- The job: catch soil thrown up by a tractor's left rear wheel, and carry a lamp pod.
- Datum: x rearward from the rear axle, y outward from the tractor's centre, z above the ground, in mm.
- Tyre: 1,260 across, axle at z 630, from y 565 to 915. Mud needs at least 150 of room round it.
- The body's side stands on the fender at about y 835, and curves in to about y 480 at x 430, where it leaves the fender. The fender must pass under it to an inner wall whose faces lie at y 516 and 520. A cross rib stands under it at x 0.
- The lamp pod has a flat back, and needs a trailing edge that lies in its plane. This plane runs through (180, 1,220, 1,309) and (433, 540, 1,444), and upward it leans 28° forward. The edge may bow within it.
- Width limit: y 1,350.
- Own weight, mud and vibration; sun and rain.
- Yearly need: 10.

This is a large double-curved skin in small numbers: ABS, thermoformed in a hollow tool, with a 4 mm wall.

The direction of draw decides how well it forms. Drawn straight up, the fender would be nearly 700 mm deep, with an upright front wall. I tilt the tool by 28°, along the line from the front foot to the trailing edge. The depth falls to about 370 mm and the front wall gains draft.

The skin clears the tyre by about 170 mm in front and 200 mm on top. Its lip sweeps out to y 1,220, some 300 beyond the tyre, because soil also flies sideways. The root runs in to y 480, past the inner wall, so that wall, rib and body side all have a surface to be bonded to. A router trims the outline in the tilted frame, with the trailing edge cut straight for the pod.

The front foot is cut off in the tilted plane. At the inner end of the trailing edge the skin's upper face dips 5 mm under that plane and its lower face just over 10 mm. Cut off in the same plane, the last 40 mm or so of the edge would stop short of the pod, by up to 7 mm on the upper face and 14 mm on the lower. So the cut there goes 15 mm lower, and the edge meets the pod's plane right to its inner end.

The model, in build123d:

```python
"""Rear fender left, in the tilted frame of its tool.

The origin lies at x -778, y 0, z 800 of the brief's datum. x runs rearward and rises by 28 degrees, z points up and leans forward by as much, and outward is negative y. The points of REAR_FENDER are those of the right-hand fender, measured from the rear axle, the tractor's centre and the ground.
"""

from functools import cache
from math import cos, floor, radians, sin
from build123d import *

CUT, KEEP = Mode.SUBTRACT, Mode.INTERSECT


def prism(face, start, end, plane=Plane.XY, mode=Mode.ADD):
    extrude(plane.offset(start) * face, end - start, dir=plane.z_dir, mode=mode)


WALL = 4
REAR_FENDER = [
    [(-745, 1330, 700), (-775, 1130, 700), (-790, 960, 700), (-792, 820, 700), (-792, 640, 700), (-792, 440, 700)],
    [(-660, 1340, 885), (-722, 1140, 910), (-760, 970, 925), (-772, 820, 930), (-772, 640, 930), (-772, 440, 930)],
    [(-570, 1350, 1055), (-645, 1160, 1103), (-690, 985, 1130), (-705, 825, 1140), (-705, 640, 1140), (-705, 440, 1140)],
    [(-435, 1360, 1205), (-495, 1185, 1275), (-535, 1010, 1320), (-550, 830, 1335), (-550, 640, 1337), (-550, 440, 1337)],
    [(-240, 1370, 1290), (-280, 1205, 1365), (-303, 1020, 1425), (-310, 830, 1450), (-310, 640, 1452), (-310, 440, 1452)],
    [(-10, 1380, 1305), (-20, 1215, 1372), (-28, 1030, 1440), (-30, 830, 1475), (-30, 640, 1483), (-30, 440, 1485)],
    [(235, 1380, 1300), (230, 1215, 1355), (230, 1030, 1420), (230, 820, 1460), (230, 640, 1475), (230, 440, 1480)],
    [(560, 1380, 1240), (560, 1215, 1290), (560, 1030, 1345), (560, 820, 1395), (560, 640, 1415), (560, 440, 1420)],
]


def blend(points, t):
    """The smooth curve that these points control, at t from 0 to their number less one."""
    k = min(max(floor(t), 0), len(points) - 2)
    f, b, c = t - k, points[k], points[k + 1]
    a = points[k - 1] if k else [2 * p - q for p, q in zip(b, c)]
    d = points[k + 2] if k + 2 < len(points) else [2 * q - p for p, q in zip(b, c)]
    weights = ((1 - f) ** 3, 3 * f**3 - 6 * f * f + 4, -3 * f**3 + 3 * f * f + 3 * f + 1, f**3)
    return tuple(sum(w * v for w, v in zip(weights, values)) / 6 for values in zip(a, b, c, d))


def spot(net, u, v, lift=0.0):
    """The point of a sculpted face at row u and column v, lifted outward."""
    k = max(min(floor(u), len(net) - 2) - 1, 0)
    at = lambda du, dv: Vector(blend([blend(row, v + dv) for row in net[k : k + 4]], u + du - k))
    here = at(0, 0)
    return here + (at(0, 0.001) - here).cross(at(0.001, 0) - here).normalized() * lift if lift else here


def spaced(a, b, count):
    return [a + (b - a) * i / count for i in range(count + 1)]


def sculpted(net, us, vs, lift=0.0, fine=3):
    """The face between rows us and columns vs."""
    along, across = (spaced(a, b, max(round((b - a) * fine), 6)) for a, b in (us, vs))
    ribs = [Wire([Edge.make_spline([spot(net, u, v, lift) for v in across], parameters=across)]) for u in along]
    return Shell.make_loft(ribs).face()


def skin(net, us, vs, top=0.0, wall=WALL, fine=3):
    """A wall of even thickness under that face."""
    outer, inner = (sculpted(net, us, vs, lift, fine) for lift in (top, top - wall))
    rims = [Face.make_surface_from_curves(a, b) for a, b in zip(outer.edges(), inner.edges())]
    return Solid(Shell([outer, inner, *rims])).fix()


def local(net, plane):
    return [[tuple(plane.to_local_coords(Vector(p))) for p in row] for row in net]


REAR_WELL_X, REAR_WELL_Z = -778, 800
WING_TILT, WING_ROOT_Y = 28, 480
WING_FRAME = Plane((REAR_WELL_X, 0, REAR_WELL_Z), (cos(radians(WING_TILT)), 0, sin(radians(WING_TILT))), (-sin(radians(WING_TILT)), 0, cos(radians(WING_TILT))))
WING_LIP = [(-20, 838), (108, 935), (288, 1080), (559, 1170), (857, 1212), (1085, 1220)]  # along the fender's chord, and y
WING_HEEL = (1372, 540)
HEEL_DROP = 15  # at the heel the skin dips under the tilted plane
REAR_FENDER_PATCH = ((0, 7), (0, 5))


def wing_outline():
    with BuildSketch() as sketch:
        with BuildLine():
            Spline(*WING_LIP)
            Polyline(WING_LIP[-1], WING_HEEL, (WING_HEEL[0], WING_ROOT_Y), (WING_LIP[0][0], WING_ROOT_Y), WING_LIP[0])
        make_face()
    return sketch.face()


@cache
def make_rear_fender_right():
    with BuildPart() as fender:
        add(skin(local(REAR_FENDER, WING_FRAME), *REAR_FENDER_PATCH))
        prism(wing_outline(), -HEEL_DROP, 600, mode=KEEP)
        add(Solid.make_box(1000, 1000, 100, Plane((-100, 400, -100))), mode=CUT)  # the front foot ends in the tilted plane
    return fender.part


shape = make_rear_fender_right()

with BuildPart() as left:
    add(shape.mirror(Plane.XZ))

result = left.part
```
